Design the second reduction gear of a small servo. It must straddle a fixed tower that covers the motor's pinion. Datum: underside of its wheel, on its own axis.

- Shaft: fixed 1.5 mm steel pin standing on the tower.
- Tower: 3.2 mm radius up to z 3.2, then 1.9 mm radius up to its thrust face at z 4.3.
- Driver, 9 mm away: 11 teeth, module 0.3, 20 degrees, shift +0.45, z -0.45 to 2.1. Reduction 4.45:1.
- Driven wheel on the driver's axis: 36 teeth, module 0.4, 20 degrees, shift -0.35, z 7 to 10.4. Reduction there 4:1.
- Between them on that axis, a pinion of 4 mm radius turns from z 2.15 to 7.
- Below, another wheel's top face is at z -0.45. Above, the case's thrust face is at z 10.5.
- Stall torque 75 mN m; up to 640 rpm; greased.
- 100,000 a year.

A solid gear cannot sit here, so this one is a bell: a 49-tooth wheel at the bottom, a hollow drum over the tower, and a 9-tooth pinion on top. It is one injection moulding in 30% glass-filled nylon.

The drum is 9 mm outside, which clears the neighbouring pinion by 0.5 mm, and 7 mm inside, which clears the tower by 0.3 mm. A hub reaches down inside to z 4.4, 0.1 mm above the tower, and gives the 1.55 mm bore, above its 0.3 mm lead-in, 5.7 mm of length on the pin against tilting.

At stall the pinion carries 75 mN m / 1.8 mm = 42 N. Its teeth are module 0.4 with a positive shift and rounded roots, and about 0.65 mm of nylon lies between root and bore.

The wheel's underside is recessed by 0.4 mm inside its rim. The three gates lie there, so their stubs clear the wheel below.

CAD program (CadQuery, mm):

```python
"""Second gear. A bell over the deck's tower: wheel of the second stage, drum, pinion of the third"""

from math import acos, cos, hypot, pi, radians, sin, sqrt, tan
import cadquery as cq

DRAFT = 0.6
LEAD_IN = 0.3
STAGE_1 = (0.3, 9, 51, 0.4, 0.9, 20)
STAGE_2 = (0.3, 11, 49, 0.45, 1.7, 20)
STAGE_3 = (0.4, 9, 36, 0.35, 3.4, 20)
STAGE_4 = (0.7, 9, 23, 0.2, 4.4, 25)
BACKLASH = 0.03  # comes off the wheels' teeth; gears and case are of one resin and swell alike
FACE_1, FACE_2, FACE_3, FACE_4 = STAGE_1[4], STAGE_2[4], STAGE_3[4], STAGE_4[4]
DECK = 22
CASE_GAP, GEAR_GAP = 0.25, 0.45  # from a wheel's face to the case, and to the next wheel, which floats too
WHEEL_1_Z = DECK + CASE_GAP
WHEEL_2_Z = WHEEL_1_Z + FACE_1 + GEAR_GAP
WHEEL_4_Z = WHEEL_2_Z + FACE_2 + GEAR_GAP
WHEEL_4_TOP = WHEEL_4_Z + FACE_4
WHEEL_3_Z = WHEEL_4_TOP + GEAR_GAP
GEAR_TOP = WHEEL_3_Z + FACE_3
GEAR_WEB, GEAR_RIM = 1.2, 1.1
PIN_D = 1.5
GEAR_BORE_D = PIN_D + 0.05  # running fit, with 0.02 of play at the least
PIN_BOSS_D = 3.6
HUB_2_Z = 28
DRUM_D, DRUM_BORE_D = 9, 7
DRUM_TOP = WHEEL_3_Z - GEAR_GAP
GATE_ROOM_DEPTH = 0.4
GATE_ROOM_DRAFT = 5
EDGE_R = 0.5


def level(z):
    return cq.Workplane("XY", origin=(0, 0, z))


def polar(r, angle):
    return r * cos(angle), r * sin(angle)


def involute_teeth(z, module, teeth, shift, pressure_angle, thinning, phase):
    """A spur gear's outline at height z, with fully rounded roots; a tooth points toward phase."""
    alpha, step = radians(pressure_angle), 2 * pi / teeth
    pitch_r = module * teeth / 2
    base_r, tip_r, root_r = pitch_r * cos(alpha), pitch_r + module * (1 + shift), pitch_r - module * (1.25 - shift)

    def half(r):
        """Half the angle that a tooth takes at radius r; inside the base circle its flanks are radial."""
        a = acos(min(base_r / r, 1))
        return (pi / 2 + 2 * shift * tan(alpha) - thinning / module) / teeth + tan(alpha) - alpha - tan(a) + a

    def roll(r):
        return sqrt(max(r * r - base_r * base_r, 0))

    # The root's round touches the root circle and both flanks
    round_r = 0
    for _ in range(20):
        round_r = base_r * (step / 2 - half(root_r + round_r))
    start, gap = max(roll(root_r + round_r) - round_r, 0), step / 2 - half(base_r)
    foot_r = hypot(base_r, start) if start else root_r * cos(gap) / (1 - sin(gap))

    flank = [hypot(base_r, start + (roll(tip_r) - start) * f) for f in (0, 0.3, 0.55, 0.8, 1)]
    outline = level(z).moveTo(*polar(foot_r, radians(phase) - half(foot_r)))
    for k in range(teeth):
        middle = radians(phase) + k * step
        rise = [polar(r, middle - half(r)) for r in flank]
        fall = [polar(r, middle + half(r)) for r in reversed(flank)]
        if not start:
            outline = outline.lineTo(*rise[0])
        outline = (
            outline.spline(rise[1:], includeCurrent=True)
            .threePointArc(polar(tip_r, middle), fall[0])
            .spline(fall[1:], includeCurrent=True)
        )
        if not start:
            outline = outline.lineTo(*polar(foot_r, middle + half(foot_r)))
        outline = outline.threePointArc(
            polar(root_r, middle + step / 2), polar(foot_r, middle + step - half(foot_r))
        )
    return outline.close()


def pinion(z, stage):
    module, teeth, _, shift, _, pressure_angle = stage
    return involute_teeth(z, module, teeth, shift, pressure_angle, 0, 0)


def wheel(z, stage):
    module, _, teeth, shift, _, pressure_angle = stage
    return involute_teeth(z, module, teeth, -shift, pressure_angle, BACKLASH, 180 + 180 / teeth)


def rim_bore(stage):
    """The inner diameter of a cored wheel's rim."""
    return stage[0] * (stage[2] - 2.5 - 2 * stage[3]) - 2 * GEAR_RIM


drum_h = DRUM_TOP - WHEEL_2_Z
drum = level(FACE_2).circle(DRUM_D / 2).extrude(drum_h - FACE_2, taper=DRAFT)
drum_bore = level(0).circle(DRUM_BORE_D / 2).extrude(drum_h - GEAR_WEB, taper=DRAFT)
pin_boss = (
    level(drum_h - GEAR_WEB)
    .workplane(invert=True)
    .circle(PIN_BOSS_D / 2)
    .extrude(DRUM_TOP - GEAR_WEB - HUB_2_Z, taper=DRAFT)
)
lead_in = cq.Solid.makeCone(
    GEAR_BORE_D / 2 + LEAD_IN, GEAR_BORE_D / 2, LEAD_IN, pnt=cq.Vector(0, 0, HUB_2_Z - WHEEL_2_Z)
)

# Recess inside the rim, which sinks the gates clear of the first wheel
gate_room = level(0).circle(rim_bore(STAGE_2) / 2).extrude(GATE_ROOM_DEPTH, taper=GATE_ROOM_DRAFT)

result = (
    wheel(0, STAGE_2)
    .extrude(FACE_2)
    .union(drum)
    .faces(">Z")
    .edges()
    .fillet(EDGE_R)
    .union(pinion(drum_h, STAGE_3).extrude(GEAR_TOP - DRUM_TOP))
    .cut(drum_bore)
    .union(pin_boss)
    .faces(">Z")
    .workplane(origin=(0, 0, 0))
    .hole(GEAR_BORE_D)
    .cut(cq.Workplane(obj=lead_in))
    .cut(gate_room)
)
```
